A door closer's forearm swings in a folded steel shoe on the door frame. The pin that joins them is fitted once, in the factory, and must never work loose.

Requirements, measured from the inner face of the lower ear:
- Lower ear: 3 mm thick, with a 5.2 mm hole.
- Upper ear: from 13 to 16 mm, with a 6.2 mm hole.
- Between them, plastic bushes with a 6.2 mm bore, 12.1 mm long in all, must stay free to turn.
- Pull across the pin: 460 N at worst.
- The pin goes in from above; a small press closes it from below.
- Dark bronze finish, indoor and outdoor use.
- 200,000 a year.

A shoulder rivet suits this: it can't unscrew, and its shoulder decides how far the ears can be squeezed.

The 6 mm body is 16 mm long and passes the upper ear and the bushes. It then steps down to a 5 mm shank, 3 mm long, in the lower ear. Peening clamps that ear against the step and not against the bushes, which keep their 0.9 mm of end play.

Taken as a single force in the middle of 16 mm, 460 N bends the body with 1,840 N·mm, or 87 MPa. Soft C10C carries that, and it has to be soft to be peened. The closed end is 7.5 mm across and 1.2 mm high.

The upper head is 10 mm across and 1.5 mm thick with a chamfered rim, small enough to be cold headed from wire of about 6 mm.

CAD program (CadQuery, mm):

```python
"""Shoe pin, drawn as closed. It goes in with a plain 5 mm shank, about 5.4 mm long."""

import cadquery as cq

SHOE_W = 19
SHOE_T = 3
PEEN_T = 1.2
SHOE_PIN = 6
SHOE_TAIL = 5
SHOE_PIN_HEAD = 10
SHOE_PEEN = 7.5


def turned(*outline):
    """The solid of revolution about z of an outline of (diameter, z)."""
    return (
        cq.Workplane("XZ")
        .polyline([(d / 2, z) for d, z in outline])
        .close()
        .revolve(360, (0, 0, 0), (0, 1, 0))
    )


PIVOT_PIN = dict(head=(SHOE_PIN_HEAD, 1.5), shoulder=(SHOE_PIN, SHOE_W - SHOE_T), shank=(SHOE_TAIL, SHOE_T), peen=(SHOE_PEEN, PEEN_T))


def pin_outline(head, shoulder, shank, peen):
    """A shoulder rivet, with its shoulder at z = 0; each step is (diameter, length)."""
    top, tail = shoulder[1] + head[1], -shank[1] - peen[1]
    return [(0, top), (head[0] - 1.2, top), (head[0], top - 0.6), (head[0], shoulder[1]), (shoulder[0], shoulder[1]), (shoulder[0], 0), (shank[0], 0),
            (shank[0], -shank[1]), (peen[0], -shank[1]), (peen[0], tail + 0.8), (peen[0] - 2.5, tail), (0, tail)]


result = turned(*pin_outline(**PIVOT_PIN))
```
